The camera head of a museum rover pans on top of this fixed, hollow post. Heights are from its foot, which stands in a round recess in the deck, 76.2 mm across and 1 mm deep. Four M3 screws come up on a 35 mm radius and reach 6.7 mm in. The head's thrust ring has a 68 mm flange with its underside at 56.7, and a 53.8 mm spigot 5.15 mm long below it. A 62 mm keeper disc, put in from below, is screwed against the spigot's end. The turning yoke's underside is at 63.1. Cables coil inside, up to 26 mm from the axis. The head turns 185° each way and weighs about 0.6 kg with its yoke, but people lift the whole rover by it, 67 N. Build rate: 20 a year.

The post must be a bearing for a slow head and a hook for the whole rover. Both come from one lip inside its top: the ring's flange lies on it, the spigot turns in it, and the keeper catches it from below when the rover is lifted.

I turn the post from thick-walled PVC tube, 76 mm outside and 62.3 mm high, so it ends 0.8 mm below the yoke. The 64 mm bore lets the keeper pass and leaves room for the cables. The lip is 5 mm thick with a 54 mm bore. That gives the spigot 0.2 mm of play across and 0.15 mm along, and the keeper 4 mm of overlap all round. Above it, a 70 mm seat surrounds the flange. Lip and seat are turned in one chucking, so the head runs true.

The 6 mm wall holds the four M3 threads in the foot, with 1.5 mm on either side.

CAD program (FreeCAD, mm):

```python
"""Mast. The lip inside its top is the pan bearing."""

import FreeCAD as App
import Part
from FreeCAD import Vector
from math import cos, radians, sin

PLATE = 6.35
MEDIUM = 7.94
LEAD_IN = 0.5
PITCH = {1.6: 0.35, 2: 0.4, 2.5: 0.45, 3: 0.5, 4: 0.7, 5: 0.8, 6: 1, 8: 1}      # the M8 is a fine thread
YOKE_Z = 272
BODY_H = 101
BODY_Z = 101
DECK_Z = BODY_Z + BODY_H
DECK_T = MEDIUM
MAST_D, MAST_BORE, MAST_SINK, MAST_GAP, MAST_SCREW_R = 76, 64, 1, 0.8, 35
MAST_Z = DECK_Z + DECK_T - MAST_SINK
RING_SEAT = 70
MAST_LIP_BORE = 54
MAST_LIP_T = 5
RING_Z = YOKE_Z - PLATE
UP = Vector(0, 0, 1)


def polar(r, angle):
    return r * cos(radians(angle)), r * sin(radians(angle))


def circle_of(r, count, start=0):
    return [polar(r, start + k * 360 / count) for k in range(count)]


def turned(profile):
    """Revolves (radius, z) about the z axis."""
    points = [Vector(r, 0, z) for r, z in profile]
    face = Part.Face(Part.makePolygon(points + points[:1]))
    return face.revolve(Vector(0, 0, 0), UP, 360)


def holes(shape, places, way, d, depth):
    for p in places:
        shape = shape.cut(Part.makeCylinder(d / 2, depth, p, way))
    return shape


def tapped(shape, places, way, d, engaged):
    """Blind threads for screws that go in by engaged."""
    thread = round(engaged + 1.6 * PITCH[d], 1)
    shape = holes(shape, places, way, d, thread)
    return holes(shape, places, way, d - PITCH[d], thread + 2 * PITCH[d])


def at_z(points, z):
    return [Vector(x, y, z) for x, y in points]


MAST_SCREWS = circle_of(MAST_SCREW_R, 4, 45)

top, ledge, lip = YOKE_Z - MAST_GAP - MAST_Z, RING_Z - MAST_Z, MAST_LIP_BORE / 2
mast = turned([(MAST_BORE / 2, 0), (MAST_D / 2 - 0.4, 0), (MAST_D / 2, 0.4), (MAST_D / 2, top), (RING_SEAT / 2 + LEAD_IN, top), (RING_SEAT / 2, top - LEAD_IN),
               (RING_SEAT / 2, ledge), (lip + LEAD_IN, ledge), (lip, ledge - LEAD_IN), (lip, ledge - MAST_LIP_T), (MAST_BORE / 2, ledge - MAST_LIP_T)])
mast = tapped(mast, at_z(MAST_SCREWS, 0), UP, 3, 7)

result = mast
Part.show(result)
```
